This front section of a hydraulic motor carries the output shaft and bolts the motor to a winch or auger. Heights run forward from its flat rear joint.

- Bearings: two Ø68 taper roller cups in line, the front one stopped at 41.1 mm. Its cage needs Ø65 for 6 mm beyond.
- Ø35 shaft: seal Ø52 x 7 with a 1.21 mm washer, stopped at 59.3 mm; dust seal Ø40 x 3.5 from 61 mm.
- Customer's plate at 59 mm: pilot Ø82.5 x 6.3, four M12 bolts on a 106.4 mm circle at any angle, ring spanner from behind.
- Rear joint: O-ring 75 x 2 against a flat plate; four M10 bolts at 45° on a 104 mm circle, reaching 18 mm in at 40 kN each; two Ø5 dowels at radius 49 mm, 56° and 146°.
- Loads: 740 N·m; 22.2 kN radially on the front bearing.
- Mud, -20 to 80 °C.
- Space: 145 x 145 mm.
- 10,000 a year.

The two bolt circles, 104 and 106.4 mm, almost coincide. I therefore turn the square flange 45° to the tie-bolt lugs, and each M12 bolt falls between two lugs. There the sides are hollowed to a 14 mm radius round the bolt, and 28 mm spot faces give the washer a flat seat and the spanner room.

The hollows leave at least 4.4 mm of iron round the bearing bore. Carried down to the joint, they would come within 38.3 mm of the axis and cut into the O-ring groove, which reaches 40.2 mm. So the foot spreads to 42.3 mm, at the cost of side cores in the mould.

Sand-cast ductile iron gives this outline without milling, and it bears the bolt threads and bearing load. The sides stay as cast under paint.

From the rear the bores only get smaller: 68, 65, 52, 36 mm. Bearing and seal seats can be turned from one end, in line with each other. Only the dust seal's bore opens at the nose.

The part in CadQuery (millimetres):

```python
"""Bearing housing."""

import math
import cadquery as cq

HOUSING_H = 59
BODY, LUG_R, DRAFT = 103, 12, 1
BOLT_CIRCLE = 104
BOLT_D = 10
BOLT_TAP = 20
BOLT_XY = BOLT_CIRCLE / 2 * math.sqrt(0.5)
BOLTS = [(x * BOLT_XY, y * BOLT_XY) for x, y in ((1, 1), (-1, 1), (-1, -1), (1, -1))]
HOUSING_RING = 75
GROOVE_W = 2.7
GROOVE_H = 1.5
DOWEL_D = 5
DOWEL_R = 49
DOWEL_ANGLES = (56, 146)
DOWEL_DEPTH = 12
PRESS = -0.03
TAP_LEAD, TAP_ROOM = 2.5, 1.75  # pitches: the tap goes past the full thread, and the drill past the tap
FLANGE, FLANGE_R, FLANGE_T, COVE = 100, 14, 18, 2
HOLLOW, FOOT_HOLLOW, FOOT_H, RAMP_TOP = 16.5, 9.5, 2.5, 9  # the sides fall in from the lugs by these angles, less so at the joint face
SEAT_R, SEAT_DEPTH = 14, 0.8  # spot faces and hollows take an M12 washer and a ring spanner
PILOT_D, PILOT_H, PILOT_CHAMFER, MOUNT_CIRCLE, MOUNT_HOLE = 82.5, 6.3, 1, 106.4, 13.5
DUST_D = 40
DUST_DEPTH = 4.3
THROAT_D = 36
SEAL_D = 52
BEARING_D = 68
CUP_W = 14.5
SPACER_T = 6
SPACER_PLAY = 0.1
CAGE_D = 65
CAGE_ROOM = 6
CUP_SEAT = SPACER_PLAY + 2 * (SPACER_T + CUP_W)
SEAL_SEAT, NOSE = HOUSING_H + 0.3, HOUSING_H + PILOT_H
LEAN = math.tan(math.radians(DRAFT))


def polar(r, angle):
    return r * math.cos(math.radians(angle)), r * math.sin(math.radians(angle))


def turned(*points):
    """A solid of revolution from (diameter, z) corners."""
    return cq.Workplane("XZ").polyline([(d / 2, z) for d, z in points]).close().revolve(360, (0, 0), (0, 1))


def tube(outside, bore, length):
    return turned((bore, 0), (outside, 0), (outside, length), (bore, length))


def drilled(d, depth):
    """A blind hole up from z = 0, with the point of a 140 degree drill."""
    return turned((0, 0), (0, depth + d / 2 * math.tan(math.radians(20))), (d, depth), (d, 0))


def tap_depths(full, pitch):
    """How deep tap and drill go for this length of full thread."""
    return full + TAP_LEAD * pitch, full + (TAP_LEAD + TAP_ROOM) * pitch


def tapped(d, pitch, full):
    core, (depth, deep) = core_of(d, pitch), tap_depths(full, pitch)
    return turned((0, 0), (0, deep + core / 2 * math.tan(math.radians(20))), (core, deep), (core, depth), (d, depth), (d, 0))


def core_of(d, pitch):
    return round(d - pitch, 1) if d < 14 else round(2 * (d - pitch)) / 2


def ring_groove(bore):
    """The groove for a section's O-ring, in its rear face."""
    return tube(bore + 2 * GROOVE_W, bore, GROOVE_H)


def waist(angle, inset=0):
    """The bearing housing's outline: from each lug a flank falls in by this angle to a round hollow."""
    cos, sin = polar(1, angle)
    lug, hollow = LUG_R - inset, SEAT_R + inset
    middle = BOLT_XY * (1 - sin / cos) + lug / cos
    centre = middle + hollow / cos
    tip = BOLT_XY + lug * math.sqrt(0.5)
    x0, y0 = centre - hollow * cos, hollow * sin  # the flank's ends, at the hollow and at the lug
    x1, y1 = BOLT_XY + lug * cos, BOLT_XY - lug * sin
    quarter = [(centre - hollow, 0), (x0, y0), (x1, y1), (tip, tip), (y1, x1), (y0, x0)]
    outline = cq.Workplane("XY").moveTo(x0, -y0)
    for _ in range(4):
        a, b, c, d, e, f = quarter
        outline = outline.threePointArc(a, b).lineTo(*c).threePointArc(d, e).lineTo(*f)
        quarter = [(-y, x) for x, y in quarter]
    return outline.close().val()


def drafted(outline, top, height):
    """A cast prism that hangs from its parting plane."""
    return cq.Workplane("XY", origin=(0, 0, top)).placeSketch(outline).extrude(-height, taper=DRAFT)


def flange_outline():
    return cq.Sketch().rect(FLANGE, FLANGE, angle=45).vertices().fillet(FLANGE_R)


UNDER = HOUSING_H - FLANGE_T  # the flange's back


def bearing_housing_casting():
    # between each hollow side and the flange
    coves = drafted(cq.Sketch().face(waist(HOLLOW, 0.1)), UNDER, 2 * COVE).union(
        cq.Workplane("XY", origin=(0, 0, UNDER)).circle(BODY).extrude(1)
    )
    inner = coves.faces("|Z").faces("<Z[1]").val().innerWires()[0]
    coves = coves.newObject(inner.Edges()).fillet(COVE)
    coves = coves.intersect(drafted(flange_outline(), UNDER, COVE))

    sections = [
        waist(angle, abs(UNDER - z) * LEAN).moved(cq.Location((0, 0, z)))
        for angle, z in ((FOOT_HOLLOW, 0), (FOOT_HOLLOW, FOOT_H), (HOLLOW, RAMP_TOP), (HOLLOW, UNDER), (HOLLOW, UNDER + COVE))
    ]
    body = cq.Workplane(obj=cq.Solid.makeLoft(sections, True))
    body = body.edges(">Z").fillet(0.9 * COVE)  # the lugs' ends
    flange = cq.Workplane("XY", origin=(0, 0, UNDER)).placeSketch(flange_outline()).extrude(FLANGE_T, taper=DRAFT)
    return body.union(flange).union(coves)


HOUSING_BORES = [(BEARING_D + 1, 0), (BEARING_D, 1), (BEARING_D, CUP_SEAT), (CAGE_D, CUP_SEAT), (CAGE_D, CUP_SEAT + CAGE_ROOM), (SEAL_D + 0.6, CUP_SEAT + CAGE_ROOM),
                 (SEAL_D, CUP_SEAT + CAGE_ROOM + 0.8), (SEAL_D, SEAL_SEAT), (THROAT_D, SEAL_SEAT), (THROAT_D, NOSE - DUST_DEPTH)]
DUST_BORE = [(DUST_D, NOSE - DUST_DEPTH), (DUST_D, NOSE - 0.8), (DUST_D + 1.6, NOSE)]
PILOT = [(PILOT_D - 2 * PILOT_CHAMFER, NOSE), (PILOT_D, NOSE - PILOT_CHAMFER), (PILOT_D, HOUSING_H)]
MOUNT_HOLES = [polar(MOUNT_CIRCLE / 2, 90 * k) for k in range(4)]
DOWELS = [polar(DOWEL_R, a) for a in DOWEL_ANGLES]


def bolt_seats():
    """The spot faces on the flange's back, open to its corners."""
    return (
        cq.Workplane("XY", origin=(0, 0, UNDER + SEAT_DEPTH))
        .polarArray(MOUNT_CIRCLE / 2 + SEAT_R, 0, 360, 4)
        .slot2D(4 * SEAT_R, 2 * SEAT_R)
        .extrude(-SEAT_DEPTH - COVE)
    )


part = (
    bearing_housing_casting()
    .union(turned((0, NOSE), *PILOT, (0, HOUSING_H)))
    .cut(turned((0, 0), *HOUSING_BORES, *DUST_BORE, (0, NOSE)))
    .cut(ring_groove(HOUSING_RING))
    .cut(cq.Workplane("XY", origin=(0, 0, HOUSING_H)).pushPoints(MOUNT_HOLES).circle(MOUNT_HOLE / 2).extrude(-FLANGE_T))
    .cut(bolt_seats())
)
for x, y in DOWELS:
    part = part.cut(drilled(DOWEL_D + PRESS, DOWEL_DEPTH).translate((x, y, 0)))
for x, y in BOLTS:
    part = part.cut(tapped(BOLT_D, 1.5, BOLT_TAP).translate((x, y, 0)))

result = part
```
